A set of oil pumps hangs from the end of a 75 kW electric motor on a steel housing. This part is the housing's motor end. The motor's flange is 550 mm across, with a centring spigot 450 mm in diameter and 5 mm high, and eight 18.5 mm holes on a 500 mm circle, the first at 22.5° from horizontal.

On the other side, a tube of 330 mm outside and 311 mm inside stands concentrically, with four 12.7 mm ribs at 0, 90, 180 and 270° that reach out to 275 mm from the axis. A 150 mm coupling turns inside. About 180 kg of pumps hang 0.6 m from the motor's face, and the shaft torque is 485 N·m. 40 a year.

The pumps' shaft must run true to the motor's, so the spigot does the centring and the bolts only clamp. I mill a 450 mm recess 6 mm deep, to H7 (0 to +0.063 mm). Welding on the tube and ribs pulls the plate, so the face is skimmed and the recess milled only after that, true to the pumps' seat at the housing's other end. The spigot is 5 mm high, so it can't touch bottom, and the flat faces meet.

The blank is cut from 25.4 mm S355 plate, which leaves 19.4 mm under the recess, less the few tenths that the skim takes. The outside is 570 mm, so the ribs end 10 mm inside the edge, with room for their welds. Eight 17.5 mm holes take M16 bolts, and each lies 22.5° from the nearest rib.

The load is light for these bolts. 180 kg at 0.6 m is 1.06 kN·m, which adds about 1 kN to the worst bolt. The 280 mm bore lets the coupling through and leaves a 15 mm ledge inside the tube.

The model, in CadQuery:

```python
"""Bell flange."""

import cadquery as cq

T25 = 25.4
CLEAR = {3: 3.4, 6: 6.6, 8: 9, 10: 11, 12: 13.5, 16: 17.5, 20: 22, 24: 25}  # ISO 273

MOTOR_SPIGOT = 450
BELL_FLANGE_D = 570
BELL_R = 165

result = (
    cq.Workplane("XY")
    .circle(BELL_FLANGE_D / 2)
    .circle(BELL_R - 25)
    .extrude(T25)
    .cut(cq.Workplane("XY", origin=(0, 0, T25)).circle(MOTOR_SPIGOT / 2).extrude(-6))
    .cut(cq.Workplane("XY").polarArray(500 / 2, 22.5, 360, 8).circle(CLEAR[16] / 2).extrude(T25))
)
```
